On the left of a drive tray, a runner finds and follows a bay groove made for a 2.3 mm thick, 12.7 mm high runner, and houses two light rods. Datum: the drive's connector end, the tray's underside and the steel wall's outer face. The wall runs from 4.4 to 111.2 mm. It has windows 6.3 mm long from 26 and 77 mm, up to 7.2 mm high; from each rear edge a tab, 3.4 mm wide and centred 4.1 mm up, reaches 4.2 mm forward, 0.2 mm clear of the wall and 0.8 mm thick. Drive screw heads, 5 × 0.8 mm, sit at 14 and 90.6 mm, 3.9 mm up. The rods, 1.1 mm wide and 1.4 mm high, run 8.5 and 11.2 mm up and drop 2.2 mm between 10 and 2.4 mm; each has a lug below it at 64 mm, 2.4 × 0.9 mm, with a gate stub facing the runner. A cover closes the front at 114.6 mm. Plastics must be V-0.

This runner must slide, hook onto the steel without fasteners and hold two rods, so I mould it in PC-ABS V0, parted on the face against the wall. Grooves 1.2 mm deep and 1.6 mm high take the rods and leave 1.1 mm of skin over most of their length. Each lug presses into a notch 2.34 mm long, a grip of 0.06 mm, and a round relief 0.4 mm deeper clears its gate stub.

Keys 0.7 mm thick fill part of the wall's windows. Their ledges stand 0.28 mm proud and wedge under the tabs by 0.08 mm when the runner is pushed back. The openings for the tabs go right through, so the mould needs no slide. The front end stops 0.2 mm short of the cover, too little for the ledges to slip out.

The nose starts 2.2 mm behind the connector end, narrows in height, and loses 0.8 mm of thickness over its last 4 mm to find the groove. Open notches 5.6 mm wide clear the screw heads.

The part in FreeCAD (millimetres):

```python
"""Left rail."""

import math

import FreeCAD as App
import Part
from FreeCAD import Vector

PLAY = 0.2
GATE_ROOM = 0.4  # the depth of a relief that clears the stub of a neighbour's gate
SHEET = 0.8
SIDE_H = 13
PAN_FRONT = 111.2
DRIVE_BASE = SHEET + 0.1  # the drive's edges rest in the bends
DRIVE_HOLES = (14, 90.6)
DRIVE_HOLE_Z = DRIVE_BASE + 3
WINDOWS = (26, 77)
WINDOW_TOP = 7.2
TAB_Z = 4.1
TAB_W = 3.4
TAB_TIP = 4.2
TAB_STEP = 1
RAIL_TIP = -2.2
RAIL_FOOT = 0.3
LEFT_T = 2.3
RAIL_DRAFT = 1
RAIL_GAP = 0.2  # from a rail's end to the bezel
NOSE, NOSE_R = [(2, SIDE_H), (RAIL_TIP, 11.2), (RAIL_TIP, 2.8), (1, RAIL_FOOT)], 2
NOSE_LEAD = (0.8, 4)
NOSE_OPEN = 3.1
KEY_T, KEY_FOOT, KEY_PLAY = 0.7, 1, 0.1  # a key of the rail lies in each of the wall's windows
LEDGE_GRIP = 0.08  # the key's ledge is wedged under the tab
LEDGE, LEDGE_Y, LEDGE_LEAD, RAIL_SLIDE = TAB_STEP - SHEET + LEDGE_GRIP, (2.2, 3.9), 0.3, 2.2
HEAD_ROOM = 5.6  # the drive's screws, M3 x 2.5 with wafer heads of 5 x 0.8, pass the rails and bear on the steel
NOSE_GROOVE = (0, 10, 2, 4)  # y from, y to, z from, z to
CORINGS, CORING_Z = ((18, 22.4), (32, 73.4), (94.6, 113)), (1.7, 5.4)
PIPE_W, PIPE_H, PIPE_ZS = 1.1, 1.4, (8.5, 11.2)
GROOVE, GROOVE_H = PIPE_W + 0.1, PIPE_H + PLAY
PIPE_JOG, PIPE_DROP, PIPE_R = (2.4, 10), 2.2, 10
PIPE_LUG_Y, PIPE_LUG, PIPE_GRIP = 64, (2.4, 0.9), 0.06  # a lug is pressed into a notch of the rail
PIPE_GATE, PIPE_RELIEF = (PIPE_LUG_Y, -(PIPE_H + PIPE_LUG[1]) / 2), 1.4  # its gate, on the lug, faces a relief in the rail
CHEEK_REAR = 3.4


def section(corners, depth):
    """The outline of a drafted body at a depth along x. Its corners, (y, z, radius), are convex."""
    draft = abs(depth) * math.tan(math.radians(RAIL_DRAFT))
    points = [Vector(depth, y, z) for y, z, _ in corners]
    bends = []
    for i, (_, _, radius) in enumerate(corners):
        p = points[i]
        a = (points[i - 1] - p).normalize()
        b = (points[(i + 1) % len(points)] - p).normalize()
        half = a.getAngle(b) / 2
        inward = (a + b).normalize()
        if radius:
            centre = p + inward * (radius / math.sin(half))
            reach = radius / math.tan(half)
            arc = (p + a * reach, centre - inward * radius, p + b * reach)
            bends.append([centre + (q - centre) * (1 - draft / radius) for q in arc])
        else:
            bends.append([p + inward * (draft / math.sin(half))])
    edges = []
    for i, bend in enumerate(bends):
        edges.append(Part.makeLine(bends[i - 1][-1], bend[0]))
        if len(bend) == 3:
            edges.append(Part.Arc(*bend).toShape())
    return Part.Wire(edges)


def drafted(corners, depth):
    """A body that narrows from its outline at x = 0 to a depth."""
    return Part.makeLoft([section(corners, 0), section(corners, depth)], True, True)


def box_corners(y0, y1, z0, z1, radius):
    """The corners of a rectangular outline."""
    return [(y0, z0, radius), (y1, z0, radius), (y1, z1, radius), (y0, z1, radius)]


def prism(points, direction):
    """A closed outline, extruded."""
    return Part.Face(Part.makePolygon([*points, points[0]])).extrude(direction)


def rail(thickness, rear, radius, lead, front):
    """The rail's body, with its keys. x = 0 lies on the pan's wall, +x is outward until the last line mirrors the part; the bezel locks the front end."""
    start, end = min(y for y, _ in rear), TAB_TIP + 3 * PLAY
    side = [(y, z, radius) for y, z in rear] + [(front, RAIL_FOOT, 0), (front, SIDE_H, 0)]
    bar = drafted(side, thickness)
    for y in DRIVE_HOLES:
        outlines = []
        for x in (0, thickness + 1):
            r = HEAD_ROOM / 2 + x * math.tan(math.radians(RAIL_DRAFT))
            left_end, right_end = Vector(x, y - r, DRIVE_HOLE_Z), Vector(x, y + r, DRIVE_HOLE_Z)
            arc = Part.Arc(left_end, Vector(x, y, DRIVE_HOLE_Z + r), right_end).toShape()
            legs = Part.makePolygon([right_end, Vector(x, y + r, 0), Vector(x, y - r, 0), left_end])
            outlines.append(Part.Wire([arc, *legs.Edges]))
        bar = bar.cut(Part.makeLoft(outlines, True, True))
    # lead-in
    bar = bar.cut(
        prism(
            [
                Vector(thickness - lead[0], start, 0),
                Vector(thickness, start, 0),
                Vector(thickness, start + lead[1], 0),
            ],
            Vector(0, 0, SIDE_H),
        )
    )
    # keys
    key_top = WINDOW_TOP - KEY_PLAY
    for y in WINDOWS:
        bar = bar.fuse(drafted(box_corners(y + KEY_PLAY, y + LEDGE_Y[1], KEY_FOOT, key_top, 0), -KEY_T))
    # each tab comes through an opening, and the rail is pushed back until its ledge lies under the tab
    opening = [
        (-KEY_T, -RAIL_SLIDE), (thickness, -RAIL_SLIDE), (thickness, end), (0, end), (0, LEDGE_Y[1]), (LEDGE, LEDGE_Y[1]),
        (LEDGE, LEDGE_Y[0] + 2 * LEDGE_LEAD), (LEDGE - LEDGE_LEAD, LEDGE_Y[0]), (-KEY_T, LEDGE_Y[0]),
    ]
    half = TAB_W / 2 + KEY_PLAY
    for y in WINDOWS:
        bar = bar.cut(prism([Vector(px, y + py, TAB_Z - half) for px, py in opening], Vector(0, 0, 2 * half)))
    return bar


def pipe_side(z, depth):
    """The outline of a light pipe's groove at a depth, with the notch for its lug: it dips in the rail's nose to face its lamp on the backplane."""
    start, end = RAIL_TIP - 1, PAN_FRONT + CHEEK_REAR
    draft = depth * math.tan(math.radians(RAIL_DRAFT))
    half = GROOVE_H / 2 - draft
    lug = (PIPE_LUG[0] - PIPE_GRIP) / 2 - draft
    lug_foot = -PIPE_H / 2 - PIPE_LUG[1] - 2 * PLAY + draft
    slope = math.atan2(PIPE_DROP, PIPE_JOG[1] - PIPE_JOG[0])
    reach = PIPE_R * math.tan(slope / 2)  # from a corner of the centre line to the ends of its arc

    def at(y, h):
        return Vector(depth, y, z + h)

    def bends(h):
        """The start, middle and end of both arcs, at a height h over the centre line."""
        r0, r1 = PIPE_R - h, PIPE_R + h
        return (
            [
                at(PIPE_JOG[0] - reach + r0 * math.sin(a), -PIPE_DROP + PIPE_R - r0 * math.cos(a))
                for a in (0, slope / 2, slope)
            ],
            [
                at(PIPE_JOG[1] + reach - r1 * math.sin(a), -PIPE_R + r1 * math.cos(a))
                for a in (slope, slope / 2, 0)
            ],
        )

    low, high = bends(-half), bends(half)
    front = Part.makePolygon([
        low[1][2],
        at(PIPE_LUG_Y - lug, -half),
        at(PIPE_LUG_Y - lug, lug_foot),
        at(PIPE_LUG_Y + lug, lug_foot),
        at(PIPE_LUG_Y + lug, -half),
        at(end, -half),
        at(end, half),
        high[1][2],
    ])
    return Part.Wire([
        Part.makeLine(at(start, -PIPE_DROP - half), low[0][0]),
        Part.Arc(*low[0]).toShape(),
        Part.makeLine(low[0][2], low[1][0]),
        Part.Arc(*low[1]).toShape(),
        *front.Edges,
        Part.Arc(*reversed(high[1])).toShape(),
        Part.makeLine(high[1][0], high[0][2]),
        Part.Arc(*reversed(high[0])).toShape(),
        Part.makeLine(high[0][0], at(start, -PIPE_DROP + half)),
        Part.makeLine(at(start, -PIPE_DROP + half), at(start, -PIPE_DROP - half)),
    ])


left = rail(LEFT_T, NOSE, NOSE_R, NOSE_LEAD, PAN_FRONT + CHEEK_REAR - RAIL_GAP)

# chamfer
left = left.cut(
    prism(
        [
            Vector(LEFT_T - 0.6, RAIL_TIP, SIDE_H),
            Vector(LEFT_T, RAIL_TIP, SIDE_H - 0.6),
            Vector(LEFT_T + 0.6, RAIL_TIP, SIDE_H),
            Vector(LEFT_T, RAIL_TIP, SIDE_H + 0.6),
        ],
        Vector(0, PAN_FRONT + CHEEK_REAR - RAIL_TIP, 0),
    )
)

# only the ribs run on to the tip
for z in PIPE_ZS:
    corner = Vector(0, RAIL_TIP - NOSE_OPEN, z - PIPE_DROP - GROOVE_H / 2)
    left = left.cut(Part.makeBox(LEFT_T, 2 * NOSE_OPEN, GROOVE_H, corner))

# the pipes' grooves and the corings, in the face that lies on the pan
for z in PIPE_ZS:
    groove = Part.makeLoft([pipe_side(z, 0), pipe_side(z, GROOVE)], True, True)
    relief_depth = GROOVE + GATE_ROOM
    relief = Part.makeCone(
        PIPE_RELIEF / 2,
        PIPE_RELIEF / 2 - relief_depth * math.tan(math.radians(RAIL_DRAFT)),
        relief_depth,
        Vector(0, PIPE_GATE[0], z + PIPE_GATE[1]),
        Vector(1, 0, 0),
    )
    left = left.cut(groove).cut(relief)
for y0, y1, z0, z1 in (NOSE_GROOVE, *(ys + CORING_Z for ys in CORINGS)):
    left = left.cut(drafted(box_corners(y0, y1, z0, z1, 0.8), GROOVE))

result = left.removeSplitter().mirror(Vector(0, 0, 0), Vector(1, 0, 0))
Part.show(result)
```
